A palm-sized indoor quadcopter of 24 g needs the structure that carries everything else and guards its blades sideways. Datum: the centre between the rotors, floor at z = 0, tail toward +x.

- Four motors, 6.0 mm diameter, 15 mm long, upright at (±26.5, ±26.5), undersides at z = 3.2; they need cooling air.
- Propellers of 30.4 mm, blades turning between z = 19.5 and 24.
- Battery 28 x 17 x 6.5 mm, centred, underside at z = 9.1; slid in from the tail by hand, without tools, and held.
- Circuit board, underside at z = 19.4, with 1.2 mm screws at x = -10.5 and 7.2 on the centre line.
- Power socket for the battery, 8 x 7.6 x 3.6 mm, under the board on the centre line, from x = 9.3 to 17.3 and down to z = 15.8; its plug goes in from the tail.
- Cover standing at z = 16.4, with two 4 mm wide hooks at y = ±12.8 that catch at z = 15.4.
- A lead plug of 3.2 x 1.15 mm section must pass from each motor to the board.
- Survives a 0.75 m fall onto a hard floor.
- Within 100 x 100 mm; 100,000 a year.

The battery must go in without tools and the frame must survive falls, so I mould it in one piece in polypropylene, which bends where stiffer plastics crack. A leaf 1.1 mm thick under the battery carries a catch. It bends 1.9 mm as the battery passes, a strain of about 1.8 %, and springs up behind it. A slide in the tool reaches over the leaf.

The ducts have 0.75 mm walls and leave about 0.8 mm round the blade tips. Each motor sits in a collar of 5.95 mm, held to 5.88 to 5.96 mm so that even the widest grips the 6.0 mm can. Below the collar only a U-shaped strap 4.1 mm wide remains. It lets air reach the can and serves as the foot.

The deck is 0.8 mm thick and bends easily at its arms. A 1.6 mm rib above and a keel 2.2 mm deep below stiffen each one. The ribs end at z = 19.1, 0.3 mm under the board.

The part in build123d (millimetres):

```python
"""Frame."""

import functools
import math
from build123d import *

ARM = 26.5  # each rotor axis from the middle, in x and in y
DRAFT = 1
DECK_Z, DECK_T = 16.4, 0.8  # top of the deck, which is also the ducts' lower edge
DECK_UNDER = DECK_Z - DECK_T
DECK_SIDE, DECK_NOSE, DECK_TAIL, DECK_CORNER = 14, 15.8, 17.6, 19  # the last in degrees round a duct
DUCT_TOP, DUCT_FLARE_Z, DUCT_WALL = 24.3, 21.2, 0.75
THROAT_R, LIP_R, LIP_LAND = 15.95, 18.1, 0.7
WEB_T, WEB_PITCH, WEB_FOOT_R = 0.9, 5.2, 18.25
COLLAR_R, COLLAR_Z, COLLAR_TOP, COLLAR_GRIP = 3.9, 13.6, 18.6, 2.6
MOTOR_SEAT_D, MOTOR_Z, LEDGE_R = 5.95, 3.2, 2.5
MOTOR_BARB, MOTOR_BARB_W = 0.2, 1.6
STRAP_W, FOOT_R, FOOT_T = 4.1, 1.2, 0.8
STRUT_W, STRUT_TOP = 2.4, 17.8
VANE_W, VANE_RISE, VANE_T, VANE_ANGLE = 2, 1.2, 0.9, 120
HOOK_X, HOOK_L, HOOK_GAP, HOOK_T, HOOK_Z = 8.5, 3, 1.7, 0.7, 13.9
WIRE_SLOT_AT, WIRE_SLOT = (21.3, 2), (4.2, 2.2)  # from the rotor's axis; the motor's plug passes through it
RIB_X, RIB_Y, RIB_T, ARM_RIB_T, RIB_TOP = 8.6, 9.45, 1.2, 1.6, 19.1
KEEL_X, KEEL_H, KEEL_T = (11, 23.8), 2.2, 1.2  # from the rotor's axis
CRADLE_NOSE, CRADLE_TAIL, CRADLE_WALL = -14.9, 10.4, 0.8
CRADLE_STRAP, CRADLE_OPEN, CRADLE_PLAY, FLOOR_PLAY, STOP_H = (-6.5, 1), 4.5, 0.3, 0.15, 2.5
LEAF_W = 8
LEAF_T = 1.1
LEAF_PAD_X = 11.5
LEAF_PRESS = 0.25
CATCH_H, CATCH_LAND, CATCH_RAMP, CATCH_PLAY = 1.9, 0.5, 30, 0.1  # its catch; the ramp in degrees
RING_END = RIB_X + RIB_T / 2
DECK_WINDOW_X, DECK_WINDOW_Y, DECK_WINDOW = -11.3, 5.2, (3, 5)
BOSS_XS, BOSS_D, BOSS_PILOT = (-10.5, 7.2), 3, 1
LATCH_W = 4
LATCH_T = 0.9
LATCH_ROOM = 0.8
CANOPY_LEVELS = [
    (DECK_Z, 12.8, 15.3, 18.6, 18.35, 14, 14, 19),
    (19.6, 12.1, 14.6, 18.2, 18.45, 11.5, 11.5, 17.5),
    (25.2, 10.6, 13, 14.6, 18.6, 6.5, 6.5, 8.5),
    (26, 9.8, 12.2, 12.2, 18.9, 4.5, 4.5, 4.5),
]
CANOPY_WAIST = CANOPY_LEVELS[0][1]
MOTOR_D = 6
MOTOR_L = 15
BATTERY_L, BATTERY_W, BATTERY_T = 28, 17, 6.5
BATTERY_Z = DECK_UNDER - BATTERY_T
FLOOR_Z = BATTERY_Z - FLOOR_PLAY
CRADLE_Z = FLOOR_Z - LEAF_T
CATCH_X = BATTERY_L / 2 + CATCH_PLAY
LEAF_END = CATCH_X + CATCH_LAND + (CATCH_H + 0.5) / math.tan(math.radians(CATCH_RAMP))
BOARD_Z = 19.4
HIGH = (Align.CENTER, Align.CENTER, Align.MAX)
LEAN = math.tan(math.radians(DRAFT))


def polar(r, degrees):
    return r * math.cos(math.radians(degrees)), r * math.sin(math.radians(degrees))


def level(z):
    return Plane.XY.offset(z)


def four_ways(shape):
    """A shape at the rear left corner, and its mirror images at the other three."""
    pair = [shape, shape.mirror(Plane.XZ)]
    return pair + [s.mirror(Plane.YZ) for s in pair]


POD_PLACE = Location((ARM, -ARM, 0), (0, 0, 135))


def duct_line(out, lip_r, lip_z):
    """One face of the duct's wall, from its lower edge up through the throat to the flare; out is its distance from the bore."""
    low, throat = (THROAT_R + out, DECK_Z), (THROAT_R + out + 0.1, DUCT_FLARE_Z)
    return [Edge.make_line(low, throat), Edge.make_tangent_arc(throat, Vector(throat) - Vector(low), (lip_r, lip_z))]


@functools.cache
def motor_seat():
    """The room in a motor holder: the seat, the ledge that stops the motor, and the hollow of the foot."""
    r, depth = MOTOR_SEAT_D / 2, COLLAR_TOP - MOTOR_Z - 2
    with BuildPart() as relief:
        with Locations((0, 0, COLLAR_TOP)):
            Cone(r, r + depth * LEAN * 0.65, depth, align=HIGH)
        with BuildSketch(Plane.XZ):
            Trapezoid(STRAP_W + 0.8, COLLAR_TOP, 90 + DRAFT, align=(Align.CENTER, Align.MIN))
        extrude(amount=MOTOR_D, both=True, mode=Mode.INTERSECT)
    with BuildPart() as seat:
        with BuildSketch(Plane.XZ):
            with BuildLine():
                Polyline((LEDGE_R, MOTOR_Z), (r, MOTOR_Z), (r, COLLAR_Z + COLLAR_GRIP), (r + 0.1, COLLAR_TOP - 0.3), (r + 0.25, COLLAR_TOP), (0, COLLAR_TOP), (0, FOOT_T), (FOOT_R - 0.4, FOOT_T))
                RadiusArc((FOOT_R - 0.4, FOOT_T), (LEDGE_R, MOTOR_Z), -3.2)
            make_face()
        revolve(axis=Axis.Z)
        # the straps have draft; the collar grips between them
        add(relief.part)
        # two barbs spring over the can's chamfer
        with BuildSketch(Plane.XZ):
            tip, top = MOTOR_D / 2 - MOTOR_BARB, MOTOR_Z + MOTOR_L
            Polygon((r + 0.1, top - 0.2), (MOTOR_D, top - 0.2), (MOTOR_D, COLLAR_TOP), (r, COLLAR_TOP), (tip, top + 0.2), (tip, top + 0.1), align=None)
            mirror(about=Plane.YZ)
        extrude(amount=MOTOR_BARB_W / 2, both=True, mode=Mode.SUBTRACT)
    return seat.part


@functools.cache
def pod():
    """One duct with its motor holder, strut, vanes and webs; +x points to the middle of the aircraft."""
    mid_r = THROAT_R + DUCT_WALL / 2
    with BuildPart() as webs:
        with BuildSketch(Plane.XZ):
            with BuildLine():
                add(duct_line(DUCT_WALL / 2, LIP_R - LIP_LAND / 2, DUCT_TOP - 0.2))
                Polyline((LIP_R - LIP_LAND / 2, DUCT_TOP - 0.2), (LIP_R, DUCT_TOP - 0.2), (WEB_FOOT_R, DECK_Z), (WEB_FOOT_R + 0.5, DECK_Z), (WEB_FOOT_R + 0.5, DECK_UNDER), (mid_r, DECK_UNDER), (mid_r, DECK_Z))
            make_face()
        revolve(axis=Axis.Z)
        with BuildSketch(Plane.YZ):
            for y, thickness in ((-WEB_PITCH, WEB_T), (0, KEEL_T + 0.2), (WEB_PITCH, WEB_T)):
                with Locations((y, DECK_UNDER)):
                    Trapezoid(thickness, DUCT_TOP - DECK_UNDER, 90 + DRAFT / 2, align=(Align.CENTER, Align.MIN))
        extrude(amount=ARM, mode=Mode.INTERSECT)
    with BuildPart() as part:
        # holder: a round-bottomed tube, opened on two sides so that a U-shaped strap is left as the foot
        with BuildSketch(Plane.XZ):
            with BuildLine():
                Polyline((COLLAR_R - 0.15, MOTOR_Z), (COLLAR_R, DECK_Z), (COLLAR_R - 0.04, COLLAR_TOP), (0, COLLAR_TOP), (0, 0), (FOOT_R, 0))
                RadiusArc((FOOT_R, 0), (COLLAR_R - 0.15, MOTOR_Z), -3.6)
            make_face()
        revolve(axis=Axis.Z)
        with BuildSketch(Plane.XZ):
            Polygon((STRAP_W / 2 - 0.1, 0), (MOTOR_D, 0), (MOTOR_D, COLLAR_Z), (STRAP_W / 2 + 0.1, COLLAR_Z), align=None)
            mirror(about=Plane.YZ)
        extrude(amount=MOTOR_D, both=True, mode=Mode.SUBTRACT)
        # duct
        with BuildSketch(Plane.XZ):
            with BuildLine():
                add(duct_line(0, LIP_R - LIP_LAND, DUCT_TOP))
                add(duct_line(DUCT_WALL, LIP_R, DUCT_TOP - LIP_LAND))
                Polyline((LIP_R - LIP_LAND, DUCT_TOP), (LIP_R, DUCT_TOP), (LIP_R, DUCT_TOP - LIP_LAND))
                Line((THROAT_R, DECK_Z), (THROAT_R + DUCT_WALL, DECK_Z))
            make_face()
        revolve(axis=Axis.Z)
        # the stout strut, with a hook for the motor's leads
        w = STRUT_W / 2
        with BuildSketch(Plane.YZ):
            Polygon((-w, DECK_UNDER), (w, DECK_UNDER), (w, STRUT_TOP - 0.5), (w - 0.5, STRUT_TOP), (0.5 - w, STRUT_TOP), (-w, STRUT_TOP - 0.5), align=None)
        extrude(amount=mid_r + 0.1)
        with BuildSketch(Plane.YZ.offset(HOOK_X)):
            far = w + HOOK_GAP
            Polygon((w - HOOK_T, DECK_UNDER), (w - HOOK_T, HOOK_Z + 0.5), (w, HOOK_Z), (far, HOOK_Z), (far + HOOK_T, HOOK_Z + 0.5), (far + HOOK_T, DECK_UNDER), (far, DECK_UNDER),
                    (far, HOOK_Z + HOOK_T), (w, HOOK_Z + HOOK_T), (w, DECK_UNDER), align=None)
        extrude(amount=HOOK_L / 2, both=True)
        # a keel joins it to the deck, under the duct's wall
        with BuildSketch(Plane.XZ):
            Polygon((KEEL_X[0], DECK_UNDER), (mid_r, DECK_UNDER - KEEL_H), (KEEL_X[1] - 2, DECK_UNDER - KEEL_H), (KEEL_X[1], DECK_UNDER - 1), (KEEL_X[1], DECK_UNDER), align=None)
        extrude(amount=KEEL_T / 2, both=True)
        # two vanes, which lean the way the swirling air runs
        for angle in (VANE_ANGLE, -VANE_ANGLE):
            with BuildSketch(Plane.YZ.rotated((0, 0, angle))):
                v = VANE_W / 2
                Polygon((v, DECK_Z), (v, DECK_Z + VANE_T), (-v, DECK_Z + VANE_RISE + VANE_T), (-v, DECK_Z + VANE_RISE), align=None)
            extrude(amount=mid_r)
        add(webs.part)
        add(motor_seat(), mode=Mode.SUBTRACT)
    return part.part


def star(z, side, nose, tail, radius, at_side, at_nose, at_tail, inset=0):
    """The outline of deck and canopy: four hollow flanks between four ends that follow the ducts."""
    def corner(sx, sy, degrees):
        dx, dy = polar(radius + inset, 45 + degrees)
        return Vector(sx * (ARM - dx), sy * (ARM - dy), z)

    turn = math.degrees(inset / radius) * 0.9
    at_side, at_end = at_side - turn, {-1: at_nose - turn, 1: at_tail - turn}
    edges = [Edge.make_three_point_arc(corner(-1, -1, -at_side), (0, inset - side, z), corner(1, -1, -at_side)),
             Edge.make_three_point_arc(corner(1, -1, -at_side), corner(1, -1, 0), corner(1, -1, at_end[1])),
             Edge.make_three_point_arc(corner(1, -1, at_end[1]), (tail - inset, 0, z), corner(1, 1, at_end[1])),
             Edge.make_three_point_arc(corner(1, 1, at_end[1]), corner(1, 1, 0), corner(1, 1, -at_side)),
             Edge.make_three_point_arc(corner(1, 1, -at_side), (0, side - inset, z), corner(-1, 1, -at_side)),
             Edge.make_three_point_arc(corner(-1, 1, -at_side), corner(-1, 1, 0), corner(-1, 1, at_end[-1])),
             Edge.make_three_point_arc(corner(-1, 1, at_end[-1]), (inset - nose, 0, z), corner(-1, -1, at_end[-1])),
             Edge.make_three_point_arc(corner(-1, -1, at_end[-1]), corner(-1, -1, 0), corner(-1, -1, -at_side))]
    return Face(Wire(edges))


@functools.cache
def cradle_openings():
    """The openings in the deck, down to the cradle's floor: one over its strap, and one over the leaf's end, which also takes the power socket."""
    with BuildPart() as openings:
        for x0, x1, width in ((CRADLE_STRAP[0], CRADLE_OPEN, BATTERY_W + 2 * CRADLE_PLAY + 0.3), (RING_END, LEAF_END + 1, LEAF_W + 0.4)):
            with BuildSketch(Plane.YZ.offset(x0)):
                with Locations((0, FLOOR_Z)):
                    Trapezoid(width, DECK_Z - FLOOR_Z, 90 + 0.6 * DRAFT, align=(Align.CENTER, Align.MIN))
            extrude(amount=x1 - x0)
    return openings.part


def cheek_windows():
    with BuildPart() as windows:
        with Locations((CRADLE_OPEN, 0, FLOOR_Z)):
            Box(RING_END - CRADLE_OPEN, BATTERY_W + 4, DECK_UNDER - FLOOR_Z, align=(Align.MIN, Align.CENTER, Align.MIN))
    return windows.part


@functools.cache
def battery_leaf():
    """Drawn as moulded, so it presses the pouch against the deck. The pouch rides up the ramp, bending it by 1.9 mm,
    and the catch springs up behind; a nail on the ramp frees it."""
    top, pad = BATTERY_Z + CATCH_H, BATTERY_Z + LEAF_PRESS
    with BuildPart() as leaf:
        with BuildSketch(Plane.XZ):
            Polygon((CRADLE_STRAP[1], CRADLE_Z), (LEAF_END, CRADLE_Z), (LEAF_END, BATTERY_Z - 0.5), (CATCH_X + CATCH_LAND, top), (CATCH_X, top), (CATCH_X, FLOOR_Z),
                    (LEAF_PAD_X + 1.4, FLOOR_Z), (LEAF_PAD_X + 0.3, pad), (LEAF_PAD_X - 0.3, pad), (LEAF_PAD_X - 1.4, FLOOR_Z), (CRADLE_STRAP[1], FLOOR_Z), align=None)
        extrude(amount=LEAF_W / 2, both=True)
    return leaf.part


@functools.cache
def make_frame():
    inner = BATTERY_W / 2 + CRADLE_PLAY
    with BuildPart() as frame:
        # deck
        extrude(star(DECK_UNDER, DECK_SIDE, DECK_NOSE, DECK_TAIL, WEB_FOOT_R, DECK_CORNER, DECK_CORNER, DECK_CORNER + 1.5), amount=DECK_T, dir=(0, 0, 1))
        # battery cradle: two cheeks with a window each, a strap between them that carries the leaf, and a stop at the nose
        with BuildSketch(level(DECK_UNDER)):
            with Locations(*[(CRADLE_NOSE, s * (inner + (CRADLE_WALL + 0.1) / 2)) for s in (-1, 1)]):
                Rectangle(CRADLE_TAIL - CRADLE_NOSE, CRADLE_WALL + 0.1, align=(Align.MIN, Align.CENTER))
        extrude(amount=CRADLE_Z - DECK_UNDER, taper=0.6 * DRAFT)
        with BuildSketch(Plane.YZ.offset(CRADLE_STRAP[0])):
            with Locations((0, CRADLE_Z)):
                Rectangle(2 * inner + CRADLE_WALL, LEAF_T, align=(Align.CENTER, Align.MIN))
        extrude(amount=CRADLE_STRAP[1] - CRADLE_STRAP[0])
        add([cradle_openings(), cheek_windows()], mode=Mode.SUBTRACT)
        add(battery_leaf())
        with BuildSketch(level(DECK_UNDER)):
            with Locations(((CRADLE_NOSE - BATTERY_L / 2) / 2, 0)):
                Rectangle(-CRADLE_NOSE - BATTERY_L / 2, 2 * inner + CRADLE_WALL)
        extrude(amount=-STOP_H, taper=DRAFT)
        # a ring of ribs under the board, and a rib from each of its corners to a duct, carry the arms
        with BuildSketch(level(DECK_Z)):
            Rectangle(2 * RIB_X + RIB_T, 2 * RIB_Y + RIB_T)
            with PolarLocations(ARM * math.sqrt(2) - WEB_FOOT_R, 4, 45):
                Rectangle(ARM / 2, ARM_RIB_T, align=(Align.MAX, Align.CENTER))
                Rectangle(WEB_T, KEEL_T)
            Rectangle(2 * RIB_X - RIB_T, 2 * RIB_Y - RIB_T, mode=Mode.SUBTRACT)
        extrude(amount=RIB_TOP - DECK_Z, taper=0.6 * DRAFT)
        # bosses for the flight board
        with BuildSketch(level(DECK_Z)):
            with Locations(*[(x, 0) for x in BOSS_XS]):
                Circle(BOSS_D / 2)
        extrude(amount=BOARD_Z - DECK_Z, taper=DRAFT)
        with Locations(*[(x, 0, BOARD_Z) for x in BOSS_XS]):
            CounterSinkHole(BOSS_PILOT / 2, BOSS_PILOT / 2 + 0.12, BOARD_Z - DECK_Z + 0.2)
        # openings: leads, the canopy's latches, and two that save weight
        with BuildSketch(level(DECK_UNDER)):
            with Locations(POD_PLACE * Pos(*WIRE_SLOT_AT)):
                RectangleRounded(*WIRE_SLOT, 0.5)
            mirror(about=Plane.XZ)
            mirror(about=Plane.YZ)
            with Locations(*[(0, s * (CANOPY_WAIST - (LATCH_T + LATCH_ROOM) / 2 + 0.05)) for s in (-1, 1)]):
                Rectangle(LATCH_W + 0.4, LATCH_T + LATCH_ROOM + 0.1)
            with Locations(*[(DECK_WINDOW_X, s * DECK_WINDOW_Y) for s in (-1, 1)]):
                RectangleRounded(*DECK_WINDOW, 0.8)
        extrude(amount=DECK_T, mode=Mode.SUBTRACT)
        add(four_ways(pod().moved(POD_PLACE)))
    return frame.part


result = make_frame()
```
